Six 2 mm tungsten rods carry current through the glass ends of a vacuum capacitor, and each needs a glass layer of its own to make the vacuum-tight bond before it is fused into the end; that makes 30,000 a year. Measured along the rod from the end's rim, the surrounding lobe of borosilicate 3.3 (3.3 ppm/K) runs from 3.5 to 11 mm and is 9 mm wide at its base. The joint sees 1 bar on one side and vacuum on the other, carries 9.3 A at about 4 MHz through the rod, and goes through a 400 °C bake.

Bonding glass to tungsten needs a controlled oxide and good wetting, which are easier to achieve and inspect on a single rod than on three at once in a thick pressing. So a piece of tungsten-sealing borosilicate tubing, 4.0 ppm/K (listed as 3.3, the nearest grade), is slipped over the oxidised rod and melted down on it first. After that, the joint to the lobe is only glass to glass.

As melted, the sleeve is 3.5 mm across, a 0.75 mm layer, and leaves at least 2.5 mm of lobe beside it below the rounded top. Its 8 mm length gives a sealing path of four rod diameters. It runs from 3 to 11 mm, so it covers the full depth of the lobe and stands 0.5 mm out on the air side.

Tungsten expands about 0.5 ppm/K more than this glass, and the lobe 0.7 ppm/K less. Some strain remains at both joints, and sample seals must be checked for it.

The model, in FreeCAD:

```python
"""Seal sleeve. Glass that matches tungsten, as melted down on its rod. Z=0 is its air end, 3 mm from the end's rim."""

import FreeCAD as App
import Part
from FreeCAD import Vector

SLEEVE_D, SLEEVE_L = 3.5, 8
ROD_D = 2

sleeve = Part.makeCylinder(SLEEVE_D / 2, SLEEVE_L)
rod_hole = Part.makeCylinder(ROD_D / 2, SLEEVE_L + 2, Vector(0, 0, -1))

result = sleeve.cut(rod_hole)
Part.show(result)
```
